Underside of a slide-in battery for a toy quadcopter. Datum: the battery's front face, middle and underside; x aft, z up, in mm.
- Case above: 72.4 x 28 outside, rim at z 1.0. It has that full width only from x 64.3 aft; ahead of this its sides are 0.95 thick, at y ±13, and carry four nubs, 4 long, at x 6.5 and 57.5, reaching y ±13.4 with flat tops at z 5.9. The lid must hold on these.
- The case's rear wall hangs down from x 71.2. Ahead of it two ribs, at y ±3 to ±4.2 and from x 68.6 aft, end at z 3.8; they stop a latch that is pushed up, short of the cell.
- Charging board: underside at z 2.0, x 1.3 to 13.9, 1.6 holes at (11.2, ±9). Its front edge carries a socket that must stay level.
- Cell: y ±10, from z 3.9 up. It must be visible from below.
- Aircraft: bay 28.4 wide, floor at z -0.2. A fixed ledge has its front face at x 59.3 and its top at z -0.3. Behind x 60.8 there is finger room, y ±8.6.
- The battery must lock itself when pushed home, resist a 20 N pull, and free with a thumb push under 15 N.
- 300,000 a year.

The lid is also the latch, so the material has to spring: ABS, moulded in one piece with no side cores.

A leaf 15.2 mm wide and 1.7 mm thick runs aft from x 46.5 to a hook at x 58.9. The hook's 4 mm ramp rides over the ledge, then drops 0.9 mm below its top on the forward side. A pull acts below the leaf and draws the hook down, not out. With a rigid root, lifting the hook 0.9 mm takes about 10 N at the thumb pad and puts 28 MPa in the root. The root gives a little, so the real force is lower; it is to be tested. A bar between two rails stiffens that root.

Four clips with windows snap over the nubs. The windows reach the underside, so the mould's cavity forms them directly.

Two posts with pegs carry the charging board, and a rib under its front edge keeps the socket level. A 20 x 15 mm window shows the cell. Left open, it would let a key or a nail pierce the soft lithium pouch once the battery is out, and set it on fire. So a clear polycarbonate pane, 22.4 x 21.5 x 1 mm, is cemented over the window from inside; it is as thick as the floor around it. The two rails and the bar at the leaf's root locate it, and 1.9 mm stay free under the cell. The front lower edge is chamfered to lead into the bay.

The part in build123d (millimetres):

```python
"""Battery lid, drawn from the aircraft's origin: the brief's datum lies at x -12.5, y 0, z 15.5. The axes point the same way."""

import math
from build123d import *

WALL = 1.0
RIB = 0.9
DRAFT = 0.7
SHUT_DRAFT = 3.5  # edges of the notches in which a mould's halves shut on each other
PLAY = 0.1
BATTERY_FRONT = -12.5
BATTERY_REAR = 59.9
BATTERY_W = 28
BATTERY_BOTTOM = 15.5
BATTERY_PLAY = 0.2
BATTERY_SEAM = BATTERY_BOTTOM + WALL
BAY_FLOOR = BATTERY_BOTTOM - BATTERY_PLAY
CLIPS = (-6, 45)
CLIP_L = 8
CLIP_CATCH = 21.4
LATCH_ROOT, LATCH_HOOK, LATCH_W, LATCH_CATCH = 34, 46.4, 15.2, 0.9
LATCH_T = 1.7
LATCH_RAMP = 4.6
ROOT_BAR_L, ROOT_BAR_T, LID_RAIL_Y, LID_RAIL_H, LID_RAIL_X = 5, 2.3, 10.9, 3.2, (8, 41)  # the rails run out ahead of the rear clips, where the case's wall must give
CELL_WINDOW_X, CELL_WINDOW_L, CELL_WINDOW_W = 17.5, 20, 15  # a clear pane, 22.4 x 21.5 x 1, is cemented over it from inside, between the rails and against the bar
NOSE_CHAMFER = 0.5
THUMB_Y = 8.6
CHARGE_BOARD = (-4.9, 17.5, 12.6, 23.6, 0.8)
CHARGE_PEGS = [(-1.3, 9), (-1.3, -9)]
CHARGE_RIB_X, CHARGE_RIB_W = -10.8, 4.8
PEG_D = 1.4


def tan(degrees):
    return math.tan(math.radians(degrees))


def flat(points):
    return Face(Wire.make_polygon(points))


def drafted(outline, z0, z1, lean, inset=0):
    """A prism from z0 to z1 whose walls pass through a clockwise outline (x, y, z, corner radius) and lean inward going up."""
    leans = lean if isinstance(lean, list) else [lean] * len(outline)
    rings = []
    for z in (z0, z1):
        lines = []
        for a, b, angle in zip(outline, outline[1:] + outline[:1], leans):
            inward = Vector(b[1] - a[1], a[0] - b[0]).normalized()
            p, q = (Vector(v[0], v[1], z) + inward * ((z - v[2]) * tan(angle) + inset * math.hypot(1, tan(angle))) for v in (a, b))
            lines.append((p, q - p))
        rings.append([p + u * ((q - p).cross(v).Z / u.cross(v).Z) for (p, u), (q, v) in zip(lines[-1:] + lines, lines)])
    low, high = rings
    sides = [flat([low[k - 1], high[k - 1], high[k], low[k]]) for k in range(len(low))]
    solid = Solid(Shell([flat(low), flat(high[::-1]), *sides])).fix()
    for corner, a, b in zip(outline, low, high):
        if corner[3] - inset > 0.2:
            solid = solid.fillet(corner[3] - inset, [min(solid.edges(), key=lambda e: (e.center() - (a + b) / 2).length)])
    return solid


def block(x0, x1, y0, y1, root, tip, radius=0, draft=DRAFT):
    """A rib or pocket of this size at its tip, which widens toward its root."""
    outline = [(x0, y0, tip, radius), (x0, y1, tip, radius), (x1, y1, tip, radius), (x1, y0, tip, radius)]
    return drafted(outline, min(root, tip), max(root, tip), draft if tip > root else -draft)


def box(x0, x1, y0, y1, z0, z1):
    return Solid.make_box(x1 - x0, y1 - y0, z1 - z0, Plane((x0, y0, z0)))


def peg(at, root, tip, d, draft=DRAFT):
    """A boss or core pin of diameter d at its tip, which widens toward its root."""
    plane, height = Plane((at[0], at[1], root), z_dir=(0, 0, tip - root)), abs(tip - root)
    return Solid.make_cone(d / 2 + height * tan(draft), d / 2, height, plane) if draft else Solid.make_cylinder(d / 2, height, plane)


def across(profile, y0, y1):
    """A side profile (x, z) drawn from y0 to y1."""
    return Solid.extrude(flat([(x, y0, z) for x, z in profile]), (0, y1 - y0, 0))


def both(*shapes):
    return [*shapes, *(s.mirror(Plane.XZ) for s in shapes)]


CASE_Y = BATTERY_W / 2 - WALL


def clip_windows():
    return both(*(block(x - 2.2, x + 2.2, CASE_Y - 0.1, BATTERY_W, BATTERY_BOTTOM - 1, CLIP_CATCH + 0.12, draft=SHUT_DRAFT) for x in CLIPS))


def thumb_core():
    return block(51.6, 56.4, -6.3, 6.3, BATTERY_SEAM + 1, 12.4, 1)


with BuildPart() as lid:
    with BuildSketch(Plane.XY.offset(BATTERY_BOTTOM)):
        with Locations(((BATTERY_FRONT + BATTERY_REAR) / 2, 0)):
            RectangleRounded(BATTERY_REAR - BATTERY_FRONT, BATTERY_W, 1.2)
        with Locations((CELL_WINDOW_X, 0)):
            RectangleRounded(CELL_WINDOW_L, CELL_WINDOW_W, 1.5, mode=Mode.SUBTRACT)
        with Locations((LATCH_ROOT + 15, 0)):
            Rectangle(30, 2 * THUMB_Y, mode=Mode.SUBTRACT)
        with Locations((LATCH_ROOT + 8.5, 0)):
            Rectangle(20, LATCH_W)
    extrude(amount=WALL)
    add(across([(BATTERY_FRONT, BATTERY_BOTTOM), (BATTERY_FRONT, BATTERY_BOTTOM + NOSE_CHAMFER), (BATTERY_FRONT + 3 * NOSE_CHAMFER, BATTERY_BOTTOM)], -BATTERY_W, BATTERY_W), mode=Mode.SUBTRACT)
    # A bar between two rails holds the latch's root square; the rails also locate the lid in the case
    run_out = across([(0, BATTERY_SEAM), (0, BATTERY_SEAM + LID_RAIL_H), (LATCH_ROOT + 2, BATTERY_SEAM + LID_RAIL_H), (LID_RAIL_X[1], BATTERY_SEAM)], 0, BATTERY_W)
    add(both(block(*LID_RAIL_X, LID_RAIL_Y, LID_RAIL_Y + RIB, BATTERY_SEAM, BATTERY_SEAM + LID_RAIL_H) & run_out))
    add(block(LATCH_ROOT - ROOT_BAR_L, LATCH_ROOT - PLAY, -LID_RAIL_Y - 0.3, LID_RAIL_Y + 0.3, BATTERY_SEAM, BATTERY_BOTTOM + ROOT_BAR_T))
    add(box(LATCH_ROOT - 2, 51, -LATCH_W / 2, LATCH_W / 2, BATTERY_SEAM, BATTERY_BOTTOM + LATCH_T))
    hook = BAY_FLOOR - PLAY - LATCH_CATCH
    add(across([(LATCH_HOOK - LATCH_RAMP, BATTERY_BOTTOM), (LATCH_HOOK, BATTERY_BOTTOM), (LATCH_HOOK, hook), (LATCH_HOOK - 0.6, hook)], -4, 4))
    add(block(50.6, 57.4, -7.3, 7.3, BATTERY_SEAM, 11.4, 2))
    add(thumb_core(), mode=Mode.SUBTRACT)
    with BuildSketch(Plane.XY.offset(11.4)):
        with Locations((55, 0)):
            SlotOverall(10, 1.2, rotation=90)
    extrude(amount=-0.5)
    # Four clips
    add(both(*(block(x - CLIP_L / 2, x + CLIP_L / 2, CASE_Y + 0.06, BATTERY_W / 2 - 0.06, BATTERY_SEAM, CLIP_CATCH + 1.6, draft=0.5) for x in CLIPS)))
    add(clip_windows(), mode=Mode.SUBTRACT)
    add([peg(at, BATTERY_SEAM, CHARGE_BOARD[1], 2.6) for at in CHARGE_PEGS] + [peg(at, CHARGE_BOARD[1], CHARGE_BOARD[1] + 2.4, PEG_D - 0.2, 2) for at in CHARGE_PEGS])
    # A rib under the charging board's front edge holds its socket level with the contact blades
    add(block(CHARGE_RIB_X, CHARGE_RIB_X + RIB, -CHARGE_RIB_W / 2, CHARGE_RIB_W / 2, BATTERY_SEAM, CHARGE_BOARD[1]))

result = lid.part
```
